- Holds the ends of a leg brace's straps to its frame, and lets them swivel as the leg moves.
- Straps end in flat steel loops 1.5 mm thick, made of strip 2.2 mm wide. Each loop is a closed ring, 26.6 mm wide at the straight bar that lies under the cap, so its sides pass outside the cap. In the middle of the bar is a round bow of 4.1 mm inside radius, centred on the cap's axis; it bulges toward the strap, so the axis lies outside the ring. Up to two loops share a cap and leave on opposite sides, with their straight bars 1.4 mm from the axis.
- The loops' mid-plane lies 1.2 mm above the frame's face; they also lean outward, by up to 22°.
- The frame offers a flat pad 22 mm across, with a pocket 19.3 mm across and 2.2 mm deep, and a 3.4 mm hole on the axis for an M3 screw from the leg's side.
- Worst pull: about 150 N sideways from one strap.
- Worn against clothing; sweat.
- 180 a year.

A strap pulls sideways, and an M3 screw is poor at resisting that. So a 19 mm spigot, 2 mm deep, drops into the frame's pocket, and the screw mainly holds the cap down.

The loops' bows pass round a 7 mm stem in the middle, with 0.6 mm to spare inside them. A 5.6 mm groove lets the straight bars out on both sides, and the loops swing outward about these bars. Round the stem the recess is deeper, 3.9 mm above the frame's face, so the bows can rock when the straps lean. A strap draws its loop away from the stem and against the groove's side wall, which stands on the spigot. The bars bear there on about 14 mm², so 150 N gives about 11 MPa, well within sintered nylon's strength.

The stem also takes a threaded insert from below, so the outside shows no screw. It reaches 2.2 mm below the frame's face, 0.2 mm further than the spigot, so that it stands on the pocket's floor. If it ended level with the spigot, it would hang from a roof only 1.1 mm thick, which reaches sintered nylon's strength of about 48 MPa at a screw pull of some 160 N, or 0.1 N m on the key. On the floor, the stem's end takes the pull: 0.3 N m on the key, or some 500 N, presses its 22 mm² with about 23 MPa. The top edge is rounded by 1 mm for clothing. With a recess under a roof, PA12 powder printing suits it: no supports to pick out and no tool to pay for.

CAD program (OpenSCAD, mm):

```openscad
// Cap.

$fn = 96;

LEAD_IN = 0.3;
LOOP_W = 2.2;
LOOP_OFFSET = 1.4;
LOOP_BOW_R = 4.1;  // the loop is closed, and bows round the cap's stem
CAP_D = 22;
CAP_T = 5;
CAP_STEM_D = 7;
CAP_STEM_FOOT = 2.2;  // below the frame's face: the stem stands on the pocket's floor, so the screw can't bend the roof
CAP_SPIGOT = [19, 2];  // passes the strap's pull into the frame
CAP_GROOVE = [2.5, 3.9];  // depth over the loops' legs and over their bows
SLIP = 0.3;
CAP_FILLET = 1;
SPIGOT_CHAMFER = 0.4;
eps = 0.01;

spigot = CAP_SPIGOT[0];
deep = CAP_SPIGOT[1];
half = LOOP_OFFSET + LOOP_W / 2 + SLIP;

// A hole with a lead-in, for an insert, a stem or a sleeve; it goes up from z = 0.
module seat_hole(d, depth) {
    translate([0, 0, -eps]) {
        cylinder(d = d, h = depth + eps);
        cylinder(r1 = d / 2 + LEAD_IN + eps, r2 = d / 2 - LEAD_IN, h = 2 * LEAD_IN + eps);
    }
}

module body() {
    rotate_extrude()
        polygon(concat(
            [
                [0, -deep],
                [spigot / 2 - SPIGOT_CHAMFER, -deep],
                [spigot / 2, -deep + SPIGOT_CHAMFER],
                [spigot / 2, 0],
                [CAP_D / 2, 0]
            ],
            [for (a = [0 : 5 : 90])
                [CAP_D / 2 - CAP_FILLET + CAP_FILLET * cos(a),
                 CAP_T - CAP_FILLET + CAP_FILLET * sin(a)]],
            [[0, CAP_T]]
        ));
}

// room for two loops to swivel
module loop_room() {
    translate([-CAP_D, -half, -deep - eps])
        cube([2 * CAP_D, 2 * half, CAP_GROOVE[0] + deep + eps]);
    translate([0, 0, -deep - eps])
        cylinder(r = LOOP_BOW_R + LOOP_W + SLIP, h = CAP_GROOVE[1] + deep + eps);
}

difference() {
    union() {
        difference() {
            body();
            loop_room();
        }
        // the stem, rooted in the roof
        translate([0, 0, -CAP_STEM_FOOT])
            cylinder(d = CAP_STEM_D, h = CAP_STEM_FOOT + CAP_GROOVE[1] + eps);
    }
    translate([0, 0, -CAP_STEM_FOOT])
        seat_hole(4, 5.5);
}
```
